At each end of a delivery robot's base, one piece joins two swivel casters to the bottom plate. From a datum on the plate's top, midway between the casters, their swivel axes lie at x = ±143 mm and their 60 × 60 mm top plates, with M6 holes at 46 × 46, end 62 mm up; the bottom plate has M4 threads at x = ±38, y = ±53, posts of 16 mm stand over the casters' outer holes, a circuit board needs four M3 standoffs at x = ±70, y = ±25, and a cover is held by two level M4 screws at x = ±34, 19 mm up. The casters sweep a radius of 53 mm below 34 mm, and one may be knocked upward with 2.5 kN, its tyre 18 mm beyond its swivel axis; 4,000 are needed a year, for dry indoor use.

The load acts far outside the screws, so the piece must be a deep beam that still lets the casters swing.

I fold it from 4 mm 5052 sheet: a hat 66 mm high and 100 mm long in the middle, running out into a channel over each caster. The channel's flanges stop 34 mm up, at the top of the swept room, which leaves them 32 mm deep. The channel is 80 mm wide; inside its 5 mm bends, 62 mm stay flat for the 60 mm caster plates.

The weakest section is where the hat ends, at x = 50. Its modulus is about 2,050 mm³, and the lever to the tyre is 143 + 18 − 50 = 111 mm: 2,500 × 111 / 2,050 = 135 MPa, against a yield of 193. A radius of 8 mm eases the step there.

The caster holes end under 5 mm from the bends, so all holes are drilled in a jig after folding.

CAD program (FreeCAD, mm):

```python
"""Caster bridge. A hat in the middle, a deep channel over the two casters, whose plates reach nearly to its flanges. z = 0 is under its feet."""

import FreeCAD as App
import Part
from FreeCAD import Vector

CLEAR = {3: 3.4, 4: 4.5, 5: 5.5, 6: 6.6}  # clearance holes by thread
CLINCH = {4: (5.4, 7.9, 2), 6: (8.7, 11, 4)}  # clinch nuts by thread: hole, outside, height
CLINCH_HOLE, STANDOFF_HOLE = CLINCH[4][0], 4.2  # for M4 clinch nuts and M3 clinch standoffs
SKIRT_SCREWS = [(x, 50) for x in (-34, 34)]  # the cover's, as x and height above the floor
BOTTOM_T = 4
PLATE_Z = 27
PLATE_TOP = PLATE_Z + BOTTOM_T
CASTER_X = 143
CASTER_H = 93
CASTER_SCREWS = [(x, y) for x in (-23, 23) for y in (-23, 23)]
BRIDGE_L, BRIDGE_W, BRIDGE_FLANGE, BRIDGE_LEG, BRIDGE_FOOT = 356, 80, 32, 100, 19
BRIDGE_T, BRIDGE_BEND, BRIDGE_HAUNCH = 4, 5, 8
BRIDGE_SCREWS = [(x, y) for x in (-38, 38) for y in (-53, 53)]
BRIDGE_TOP = CASTER_H + BRIDGE_T
BRIDGE_STANDOFFS = [(x, y) for x in (-70, 70) for y in (-25, 25)]


def shifted(spots, u, v):
    return [(a + u, b + v) for a, b in spots]


def rounded(corners):
    """The face inside square corners, each given as its point and radius."""
    edges = []
    first = last = corners[0][0]  # a sharp corner
    for k in range(1, len(corners)):
        p, r = corners[k]
        if r:
            a = (corners[k - 1][0] - p).normalize()
            b = (corners[(k + 1) % len(corners)][0] - p).normalize()
            start, end = p + a * r, p + b * r
            middle = p + (a + b) * r - (a + b).normalize() * r
            edges.append(Part.LineSegment(last, start).toShape())
            edges.append(Part.Arc(start, middle, end).toShape())
            last = end
        else:
            edges.append(Part.LineSegment(last, p).toShape())
            last = p
    edges.append(Part.LineSegment(last, first).toShape())
    return Part.Face(Part.Wire(edges))


def holes(d, spots, axis, depth):
    """Holes to so far on both sides of the spots."""
    return [Part.makeCylinder(d / 2, 2 * depth, p - axis * depth, axis) for p in spots]


BRIDGE_HOLES = {CLEAR[6]: shifted(CASTER_SCREWS, -CASTER_X, 0) + shifted(CASTER_SCREWS, CASTER_X, 0), STANDOFF_HOLE: BRIDGE_STANDOFFS}

top, toe = BRIDGE_TOP - PLATE_TOP, BRIDGE_W / 2 + BRIDGE_FOOT
outside, inside = BRIDGE_W / 2, BRIDGE_W / 2 - BRIDGE_T
r_in, r_out = BRIDGE_BEND, BRIDGE_BEND + BRIDGE_T

section = [
    (toe, 0, 0),
    (inside, 0, r_out),
    (inside, top - BRIDGE_T, r_in),
    (-inside, top - BRIDGE_T, r_in),
    (-inside, 0, r_out),
    (-toe, 0, 0),
    (-toe, BRIDGE_T, 0),
    (-outside, BRIDGE_T, r_in),
    (-outside, top, r_out),
    (outside, top, r_out),
    (outside, BRIDGE_T, r_in),
    (toe, BRIDGE_T, 0),
]
bridge = rounded([(Vector(-BRIDGE_L / 2, y, z), r) for y, z, r in section]).extrude(Vector(BRIDGE_L, 0, 0))

# room for the casters on both sides of the legs
cuts = []
height = top - BRIDGE_FLANGE
for side in (-1, 1):
    near, far = side * BRIDGE_LEG / 2, side * BRIDGE_L
    opening = rounded([
        (Vector(near, -BRIDGE_W, -height), 0),
        (Vector(near, -BRIDGE_W, height), BRIDGE_HAUNCH),
        (Vector(far, -BRIDGE_W, height), 0),
        (Vector(far, -BRIDGE_W, -height), 0),
    ])
    cuts.append(opening.extrude(Vector(0, 2 * BRIDGE_W, 0)))

for d, spots in BRIDGE_HOLES.items():
    cuts += holes(d, [Vector(x, y, top) for x, y in spots], Vector(0, 0, 1), 5)
cuts += holes(CLEAR[4], [Vector(x, y, 0) for x, y in BRIDGE_SCREWS], Vector(0, 0, 1), 5)
cuts += holes(CLINCH_HOLE, [Vector(x, 0, z) for x, z in shifted(SKIRT_SCREWS, 0, -PLATE_TOP)], Vector(0, 1, 0), toe)

result = bridge.cut(cuts).removeSplitter()
Part.show(result)
```
